Each of the four legs of a countertop vegetable slicer ends in a peg that needs a soft, non-slip foot, 12,000 a year in all. The upright peg is 12.4 mm in diameter, its end is rounded to 5 mm radius and stands 7 mm above the counter, a bead 0.6 mm proud runs round it 10 mm above that end, and the leg's underside begins 34 mm above the counter. The foot carries up to 160 N, must stay on when the slicer is lifted, and meets water, detergent and vegetable oil every day.

Oil and daily washing point to nitrile rubber (NBR), compression moulded. The foot holds by stretch alone: its 11.2 mm socket opens by 1.2 mm, about 11%, over the peg, and the peg's bead bites into the wall. No glue or screw is needed, and a worn foot can be pulled off.

The socket is 24 mm deep and its floor has the peg's 5 mm radius, so the peg sits on a full 7 mm of rubber. The foot ends 31 mm up, leaving 3 mm below the leg, so the load goes through the peg's end and not the thin upper lip.

Outside, the foot is 16 mm across at the top and flares to a 21 mm rim, 8 mm above the counter. The mould parts at this widest line. Below it the foot tapers to the sole, with a 4 mm radius at the edge.

The part in OpenSCAD (millimetres):

```openscad
// Foot.

$fn = 96;

FRAME_Z = 168;
PEG_R = 5;
PEG_END = 7 - FRAME_Z;
FOOT_H = 31;
FOOT_TOP_D = 16;
FOOT_WAIST_D = 17.2;
FOOT_D = 21;
FOOT_RIM_Z = 8;
FOOT_SOLE_D = 14;
FOOT_SOLE_R = 4;
SOCKET_D = 11.2;  // stretched over the peg

floor = PEG_END + FRAME_Z;

// points on an arc about c, from angle a0 to a1
function arc(c, r, a0, a1, n = $fn / 4) =
    [for (i = [0:n]) let (a = a0 + (a1 - a0) * i / n) c + r * [cos(a), sin(a)]];

// centre of the circle through three points
function circle_centre(p, q, s) =
    let (u = q - p, v = s - p)
    p + [v.y * (u * u) - u.y * (v * v), u.x * (v * v) - v.x * (u * u)] / (2 * cross(u, v));

// arc from p through q to s, bulging towards the axis
function waist_arc(p, q, s) =
    let (c = circle_centre(p, q, s), u = c - p, v = c - s)
    arc(c, -norm(u), atan2(u.y, u.x), atan2(v.y, v.x));

module foot() {
    // slope of the flank between sole and rim
    flank = atan2(FOOT_RIM_Z, (FOOT_D - FOOT_SOLE_D) / 2);
    sole_x = FOOT_SOLE_D / 2 - FOOT_SOLE_R * tan(flank / 2);

    rotate_extrude()
        polygon(concat(
            [[0, 0], [0, floor]],
            arc([SOCKET_D / 2 - PEG_R, floor + PEG_R], PEG_R, -90, 0),
            [[SOCKET_D / 2, FOOT_H]],
            waist_arc(
                [FOOT_TOP_D / 2, FOOT_H],
                [FOOT_WAIST_D / 2, (FOOT_H + FOOT_RIM_Z) / 2],
                [FOOT_D / 2, FOOT_RIM_Z]
            ),
            arc([sole_x, FOOT_SOLE_R], FOOT_SOLE_R, flank - 90, -90)
        ));
}

foot();
```
